- A pair of these carries a vehicle's battery, which technicians pull out to the rear and push back in by hand.
- Battery: 33 kg, 400 long, 310 wide, flat underneath. In place, its front end is at x 0.
- They stand on a steel floor, height 0, at 95 either side of the middle, with M4 threads at x 38.5, 253.5 and 468.5.
- A steel bar 16 high crosses the middle at x 402 to 428 and reaches 75 to each side. A foot on the battery's rear end is screwed down on it.
- At x 505.5 a bumper rail crosses the whole way out; its top is at height 14.5.
- The cover above the 122 mm high battery has its underside at height 147.5.
- Dry, some dust, no grease wanted.
- 100 a year.

Two people have to drag 33 kg over these without grease, so I choose acetal, which slides well dry and doesn't scratch the battery's case. At a friction of about 0.2 the pull is some 65 N.

The height is set from both sides. At 21 mm the battery's underside passes 5 above the bar and 6.5 above the bumper rail, and its top still clears the cover by 4.5. The slide is 503 long and runs out almost to the bumper. Its level top ends at x 489, so a battery with its weight in the middle, at x 200, tips once it is drawn out 289 mm. Only some 183 of its 400 mm are past the bumper rail by then, so the two people must bear its rear end before that point.

The rear end drops 4 mm over a 16 mm ramp. A battery pushed back in slightly low then climbs on and doesn't butt against the end.

The side profile is sawn and milled from 20 mm sheet, ramp included. A laser would melt and taper so thick an edge, and acetal burns easily and gives off formaldehyde. Three countersunk M4 holes follow, sunk so that the heads lie 0.1 under the sliding face.

CAD program (FreeCAD, mm):

```python
"""Battery slide. It runs out past the bar and up to the bumper, higher than both, and ends in a ramp.

x = 0 is the middle of its length, 253.5 behind the battery's front end, and +x points to the rear; y = 0 is its own middle, z = 0 the floor.
"""

import FreeCAD as App
import Part
from FreeCAD import Vector

SLIDE = (503, 20, 21)
SLIDE_SCREWS = (-215, 0, 215)
SLIDE_RAMP = (16, 4)
Z = Vector(0, 0, 1)

CLEAR = {2.5: 2.9, 3: 3.4, 4: 4.5, 5: 5.5, 6: 6.6, 8: 9}
SUNK = 0.1  # countersunk heads lie so far under the face


def sunk(at, along, m, depth):
    """Clearance hole with a countersink for ISO 10642."""
    r, sink = CLEAR[m] / 2, round(2.24 * m + 2 * SUNK, 2)
    neck = sink / 2 - r
    head = Part.makeCone(sink / 2 + 0.5, r, neck + 0.5, at - along * 0.5, along)
    shank = Part.makeCylinder(r, depth - neck, at + along * neck, along)
    return head.fuse(shank)


SLIDE_HOLES = [sunk(Vector(x, 0, SLIDE[2]), -Z, 4, SLIDE[2] + 1) for x in SLIDE_SCREWS]

half, high = SLIDE[0] / 2, SLIDE[2]
corners = [(-half, 0), (half, 0), (half, high - SLIDE_RAMP[1]), (half - SLIDE_RAMP[0], high), (-half, high)]
points = [Vector(x, SLIDE[1] / 2, z) for x, z in corners]
slide = Part.Face(Part.makePolygon(points + points[:1])).extrude(Vector(0, -SLIDE[1], 0))

result = slide.cut(SLIDE_HOLES).removeSplitter()
Part.show(result)
```
